- Base of a small electronics case that rides on a robot arm.
- Origin: the middle of the mounting face.
- Arm: two M3 screws at (±12, 0) come down through the board and this piece into the arm.
- Board: 56 × 24 × 1.6, underside at 5, with 3.2 holes at (±12, 0) and soldered pins beneath its plugs, which sit round x = −18.5 and 22.5.
- Hood: drops over it, 60 × 30 inside. One side has a 2.4 hole at x = 0, 2.5 up, for a single 2.2 × 9.5 tapping screw.
- Loads: the case's own weight, and tugs on its leads as the arm moves.
- Dry indoor use; two per year.

I print this in PA12, as it combines a thin plate, two posts and a cross hole. Two pieces justify nothing more.

The plate is 59.4 × 29.4 and 2 thick, so the hood slides over it with 0.3 on each side. Two 7 mm posts rise to 5 and carry the board, which leaves 3 mm for the soldered pins. Their 3.5 holes pass the M3 screws, so one pair of screws holds both board and floor to the arm.

The hood's screw comes from the side, and a 2 mm plate gives it nothing to bite. A bar 8 wide and 5 high therefore crosses the middle, with a 1.7 pilot through its whole length at 2.5. The screw can then come from either side. The bar touches the board's underside, so no soldered pin may lie within 4 of the middle; those of the plugs are well outside that.

The model, in FreeCAD:

```python
"""Module floor."""

import FreeCAD as App
import Part
from FreeCAD import Vector

M3_CLEAR = 3.5
PILOT_22 = 1.7
MODULE = (64, 34, 25)
MODULE_WALL = 2
MODULE_BOLT_X = 12
BOARD_Z = 5


def pegs(points, diameter, z0, z1):
    return [Part.makeCylinder(diameter / 2, z1 - z0, Vector(x, y, z0)) for x, y in points]


MODULE_BOLTS = [(-MODULE_BOLT_X, 0), (MODULE_BOLT_X, 0)]

length, width = MODULE[0] - 2 * MODULE_WALL - 0.6, MODULE[1] - 2 * MODULE_WALL - 0.6
floor = Part.makeBox(length, width, MODULE_WALL, Vector(-length / 2, -width / 2, 0))
corners = [e for e in floor.Edges if e.BoundBox.ZLength > MODULE_WALL / 2]
floor = floor.makeFillet(2, corners)

bar = Part.makeBox(8, width, BOARD_Z, Vector(-4, -width / 2, 0))  # a bar for the hood's screw
floor = floor.multiFuse(pegs(MODULE_BOLTS, 7, 0, BOARD_Z) + [bar]).removeSplitter()

for bore in pegs(MODULE_BOLTS, M3_CLEAR, 0, BOARD_Z):
    floor = floor.cut(bore)
pilot = Part.makeCylinder(PILOT_22 / 2, width, Vector(0, -width / 2, BOARD_Z / 2), Vector(0, 1, 0))
floor = floor.cut(pilot)

result = floor
Part.show(result)
```
